The rotor takes balls (40 to 40.6 mm) from a heap of up to 3 N and drops them singly through a hole: at least 60 a minute at 12 rpm, clockwise from above. Heights count from the deck's top face.

- Drop hole: 60 mm (along the turn) x 46 mm, centred 45 mm from the axis.
- Fixed roof over the hole: 28.5 mm radius, underside at 41.3 mm above the hole's centre, rising outward by 4°. Its legs leave a radius of 68.7 mm free.
- Hopper wall round the rotor: radius 74.4 mm at the deck, widening to about 82 mm at a height of 40 mm.
- Thrust ring: radius 13.9 to 15.5 mm, top at 1.5 mm.
- Motor tower in the middle: 25 mm across, 16 mm high; screw heads to 17.6 mm.
- Slip clutch: three sprung 45° noses at radius 13.3 mm, from 20.2 to 27.7 mm; they can yield 1 mm. Its core ends at 29.7 mm. Slip torque 0.15 N m.
- Hub nose: 5 mm, ending at 32.2 mm, with a 7 mm washer and M3 screw.
- A coil spring, 5 mm thick and 44 mm long, is glued in upright, off centre, to stir.

Yearly need: 30,000.

Sixty balls a minute at 12 rpm need five pockets; six fit. At 42.5 mm across on a 90 mm circle they lie 45 mm apart and leave 2.5 mm between them. The rotor is then 137 mm wide and passes the legs.

Pockets, fence and clutch ribs form one ABS injection moulding with walls of about 1.8 mm, hollow underneath; draft thins the fence to 1.1 mm at its top.

Its top face lies 20 mm above the deck, so only one ball fits a pocket, and 5 mm funnels lead it in. A fence, which ends 39 mm above the rotor's underside, keeps the lowest balls over the pockets and passes about 2 mm under the roof. Three dips in it, 10 mm deep, lift and drop the balls outside, so no ring of them can stand on the fence.

The central dome clears the tower and lands on the thrust ring, which takes the weight. Inside it six ribs, with crests at radius 12.3 mm, give the clutch a 1 mm bite; their lower ends slope to find their way past the noses. The 5.24 mm bore turns on the hub's nose, with 0.4 mm lift under the washer.

The part in FreeCAD (millimetres):

```python
"""Feed rotor. It lies on the deck's thrust ring, and turns freely on the nose of the drive hub but for the clutch.

Its underside is at z = 0, which is 1.5 mm above the deck's top face.
"""

import FreeCAD as App
import Part
from FreeCAD import Vector
from math import acos, cos, degrees, radians, sin, sqrt, tan

WALL = 2
DRAFT = 1
CORE_DRAFT = 0.6  # fence, pockets, hollows and the finger's socket
POCKETS, POCKET_D, POCKET_R, POCKET_ANGLE, POCKET_MOUTH = 6, 42.5, 45, 30, 5
ROTOR_D, ROTOR_H, ROTOR_WALL, ROTOR_LIFT, ROTOR_FLOAT = 137, 18.5, 1.8, 1.5, 0.4
FENCE_H, DIPS, DIP_DEPTH = 39, 3, 10
DOME_R, DOME_H, CAP_R, CAP_H, WELL_D = 15.5, 28.6, 5.6, 34, 7.6
DRIVE_L = 10
DRIVE_GRIP = 7
DRIVE_NOSE_D = 5
DRIVE_NOSE_L = 3.7
TOWER_H = 16
FEED_SHAFT_L = 11.5
FINGER_D = 5
FINGER_R = 9.5
FINGER_Z = 33
FINGER_GRIP = 8
DRIVE_Z = TOWER_H + FEED_SHAFT_L - DRIVE_GRIP - WALL - ROTOR_LIFT
CLUTCH_R = 13.3
CLUTCH_H = 9.5
CLUTCH_TOP = 1.2
CLUTCH_RIBS = 6
CLUTCH_BITE = 1
ARM_NOSE = 92
NOSE_TO_RIB = 6.5
CLUTCH_Z = DRIVE_Z + DRIVE_L + CLUTCH_TOP - CLUTCH_H


def boss(d, height, draft=CORE_DRAFT, base=Vector(0, 0, 0)):
    """A round boss or hole that narrows from its base; a negative draft widens it."""
    return Part.makeCone(d / 2, d / 2 - height * tan(radians(draft)), height, base)


def turned(points):
    """A solid of revolution about z through (radius, height) points."""
    outline = [Vector(r, 0, z) for r, z in points]
    face = Part.Face(Part.makePolygon(outline + outline[:1]))
    return face.revolve(Vector(0, 0, 0), Vector(0, 0, 1), 360)


def around(shape, count, start=0):
    """Copies of a shape, spread evenly about z."""
    return [shape.rotated(Vector(0, 0, 0), Vector(0, 0, 1), start + 360 * k / count) for k in range(count)]


def polar(r, angle):
    """The point at a radius and an angle in degrees."""
    return Vector(r * cos(radians(angle)), r * sin(radians(angle)), 0)


def arc(centre, r, start, end):
    """The short arc round a centre, from the direction of one point to that of another."""
    a, b = (start - centre).normalize(), (end - centre).normalize()
    return Part.Arc(centre + a * r, centre + (a + b).normalize() * r, centre + b * r).toShape()


def rotor_rooms(inset):
    """The plans of the hollows between the rotor's pockets: the middle one, and one of those along the skirt."""
    corner = 0.8
    skirt, pocket = ROTOR_D / 2 - ROTOR_WALL, POCKET_D / 2 + ROTOR_WALL
    skirt_r, pocket_r, corner_r = skirt - inset, pocket + inset, corner - inset

    # The corners' centres lie between two pockets, or between a pocket and the skirt
    between = POCKET_R * cos(radians(POCKET_ANGLE))
    reach = sqrt((pocket + corner) ** 2 - (POCKET_R * sin(radians(POCKET_ANGLE))) ** 2)
    rim = skirt - corner
    rim_angle = POCKET_ANGLE - degrees(acos((POCKET_R ** 2 + rim ** 2 - (pocket + corner) ** 2) / (2 * POCKET_R * rim)))

    middle = []
    for k in range(POCKETS):
        angle = 360 * k / POCKETS
        before, after = polar(POCKET_R, angle - POCKET_ANGLE), polar(POCKET_R, angle + POCKET_ANGLE)
        here, following = polar(between - reach, angle), polar(between - reach, angle + 360 / POCKETS)
        middle += [arc(here, corner_r, before, after), arc(after, pocket_r, here, following)]

    right, left = polar(POCKET_R, -POCKET_ANGLE), polar(POCKET_R, POCKET_ANGLE)
    tip = polar(between + reach, 0)
    low, high = polar(rim, -rim_angle), polar(rim, rim_angle)
    outer = [
        arc(tip, corner_r, left, right),
        arc(right, pocket_r, tip, low),
        arc(low, corner_r, right, low * 2),
        arc(Vector(0, 0, 0), skirt_r, low, high),
        arc(high, corner_r, high * 2, left),
        arc(left, pocket_r, high, tip),
    ]
    return Part.Wire(middle), Part.Wire(outer)


def pocket_mouths(under=0.0):
    """The 45 degree funnels into the pockets, or the faces that lie so far under them."""
    wide = POCKET_D / 2 + POCKET_MOUTH + under * sqrt(2)
    mouth = Part.makeCone(wide - 2 * POCKET_MOUTH, wide, 2 * POCKET_MOUTH, Vector(POCKET_R, 0, ROTOR_H - 2 * POCKET_MOUTH))
    mouths = around(mouth, POCKETS, POCKET_ANGLE)
    return mouths[0].multiFuse(mouths[1:]).removeSplitter()


def rotor_dish():
    """What lies open inside the fence, which keeps the lowest balls over the pockets."""
    dish = Part.makeCylinder(ROTOR_D / 2, FENCE_H, Vector(0, 0, ROTOR_H))
    dish = dish.fuse(pocket_mouths()).removeSplitter()
    return dish.common(boss(ROTOR_D - 2 * ROTOR_WALL - 0.3, FENCE_H, -CORE_DRAFT))


def tooth(r, height):
    """A tooth of the clutch with 45 degree flanks and its land at the radius r; it points outward, or inward if its height is negative."""
    return Part.makePolygon([
        Vector(r, -0.2, 0),
        Vector(r, 0.2, 0),
        Vector(r - height, 0.2 + abs(height), 0),
        Vector(r - height, -0.2 - abs(height), 0),
        Vector(r, -0.2, 0),
    ])


def dome_room():
    """The inside of the dome, with the ribs that the clutch drives; their lower ends slope, to find their way past its noses."""
    inside, socket, crest = DOME_R - ROTOR_WALL, CLUTCH_Z + CLUTCH_H + ROTOR_FLOAT, CLUTCH_R - CLUTCH_BITE
    sections = [
        tooth(crest + back, -2).translated(Vector(0, 0, z))
        for back, z in ((2, CLUTCH_Z - 3), (0, CLUTCH_Z - 1), (-0.2, DOME_H + 0.5))
    ]
    rib = Part.makeLoft(sections, True, True)
    room = turned([(0, 0), (inside + 0.3, 0), (inside, DOME_H - 1.1), (CAP_R - 0.1, CAP_H - 2), (CAP_R - 0.2, socket), (0, socket)])
    return room.cut(around(rib, CLUTCH_RIBS, ARM_NOSE - NOSE_TO_RIB))


def rotor_hollow():
    """The underside, open round the thrust skirt."""
    under = ROTOR_H - ROTOR_WALL
    (middle, outer), (middle_top, outer_top) = rotor_rooms(0), rotor_rooms(under * tan(radians(CORE_DRAFT)))
    up = Vector(0, 0, under)
    hollow = Part.makeLoft([middle, middle_top.translated(up)], True, True)
    side = Part.makeLoft([outer, outer_top.translated(up)], True, True)
    hollow = hollow.multiFuse(around(side, POCKETS))
    hollow = hollow.cut(pocket_mouths(ROTOR_WALL))
    return hollow.cut(boss(2 * DOME_R - 0.3, under, -CORE_DRAFT))


well = DRIVE_Z + DRIVE_L + DRIVE_NOSE_L - ROTOR_FLOAT
rotor = boss(ROTOR_D, FENCE_H).cut(rotor_dish())

# Dips in the fence lift and drop the balls along the hopper's wall, so that no ring of them can stand on it
dip = Part.Face(Part.makePolygon([
    Vector(POCKET_R, 0, FENCE_H - DIP_DEPTH),
    Vector(POCKET_R, ROTOR_D / 4, FENCE_H),
    Vector(POCKET_R, -ROTOR_D / 4, FENCE_H),
    Vector(POCKET_R, 0, FENCE_H - DIP_DEPTH),
])).extrude(Vector(POCKET_D, 0, 0))
rotor = rotor.cut(around(dip, DIPS))

pocket = boss(POCKET_D, ROTOR_H, -CORE_DRAFT, Vector(POCKET_R, 0, 0))
rotor = rotor.cut(around(pocket, POCKETS, POCKET_ANGLE))

# Dome with the socket of the stirring finger, and the well for the centre screw and its washer
dome = turned([(0, ROTOR_H), (DOME_R + 0.15, ROTOR_H), (DOME_R, DOME_H), (CAP_R, CAP_H), (0, CAP_H)])
rotor = rotor.fuse(dome).removeSplitter()
rotor = rotor.fuse(boss(FINGER_D + 3, FINGER_Z + FINGER_GRIP - DOME_H, DRAFT, Vector(FINGER_R, 0, DOME_H))).removeSplitter()
rotor = rotor.cut(boss(FINGER_D + 0.1, FINGER_GRIP, -CORE_DRAFT, Vector(FINGER_R, 0, FINGER_Z)))
rotor = rotor.cut(rotor_hollow())
rotor = rotor.cut(dome_room())
rotor = rotor.cut(Part.makeCylinder(DRIVE_NOSE_D / 2 + 0.12, well))
rotor = rotor.cut(boss(WELL_D, CAP_H - well, -DRAFT, Vector(0, 0, well)))

result = rotor.removeSplitter()
Part.show(result)
```
